Inside a label printer, a web of labels runs over fixed, anodised aluminium pins. Each pin has a shoulder that guides one edge of the web. A movable collar is wanted for the other edge, so that the width can be changed. Distances are from the pin's root.

- Pin: 12 mm across, 130 mm long, its free end chamfered by 0.5 mm. The shoulder is 20 mm across and ends at 2.5 mm.
- Web: 30 mm wide, pulled with about 8 N. It needs 1 mm of side play, so the collar's face stands at 33.5 mm.
- The collar must stay where it is pushed, without loose parts that could fall into the machine, and must not scratch the pin.
- It must stand at least as high above the pin as the shoulder does.
- Clean room, room temperature.
- Four per machine, one of them a spare parked further out; 80 a year.

A tight plastic ring holds by its own grip, so there is no screw to lose. I turn, bore and part it from acetal rod, which slides on the anodised pin without scratching it.

- **Bore, 11.92 mm.** It is 0.08 mm smaller than the pin, so a closed ring would be stretched by 0.08 / 11.92 = 0.7 %. With a stiffness of about 2,800 MPa, that is at most 19 MPa, well below acetal's yield of about 65; the slit ring bends open instead, and is stressed less. The pin's chamfer starts the ring. How long acetal keeps its grip is still to be tested.
- **Outside, 26 mm.** The ring stands 7 mm above the pin, against 4 mm for the shoulder, so the web's edge can't climb over it.
- **Width, 8 mm.** This gives the ring enough length on the pin to sit square.

Both ends are alike, with their outer edges chamfered by 0.5 mm, so the ring can go on either way round.

A closed ring would grip too hard to be moved by hand. The stretch would press it on the pin with about 10 MPa over 302 mm², or 3,000 N, so with a friction of 0.2 it would take about 600 N to slide it. So the ring has a slit 1 mm wide, sawn through one side along its whole width and deburred. It then grips as an open spring. Its section, 7 mm high and 8 mm wide, has a second moment of area of 233 mm⁴, at a mean radius of 9.5 mm. To open it by 0.08 mm, the pin presses on each lip of the slit with about 0.08 × 2,800 × 233 / (1.57 × 9.5³) = 39 N, and on the side opposite with as much as on both lips together, which makes 156 N in all. With the same friction it should slide at about 30 N, still well above the web's 8 N; the slit is turned away from the web.

CAD program (OpenSCAD, mm):

```openscad
// Label collar.

$fn = 96;

LABEL_PIN_D = 12;
LABEL_COLLAR_D = 20;
LABEL_COLLAR_W = 8;
LABEL_COLLAR_GRIP = 0.08;
LABEL_COLLAR_SLIT = 1;

// A profile of (radius, z) turned about z.
module revolved(profile) {
    rotate_extrude() polygon(profile);
}

// A ring of diameter d from z = start to end, with both ends chamfered.
module turned(start, d, end, hole = 0, edge = 0.5) {
    r = d / 2;
    revolved([
        [hole / 2, start],
        [r - edge, start],
        [r, start + edge],
        [r, end - edge],
        [r - edge, end],
        [hole / 2, end]
    ]);
}

module label_collar() {
    difference() {
        turned(0, LABEL_COLLAR_D + 6, LABEL_COLLAR_W, hole = LABEL_PIN_D - LABEL_COLLAR_GRIP);
        // The slit through one side lets the ring grip as an open spring.
        translate([0, -LABEL_COLLAR_SLIT / 2, -1])
            cube([LABEL_COLLAR_D, LABEL_COLLAR_SLIT, LABEL_COLLAR_W + 2]);
    }
}

label_collar();
```
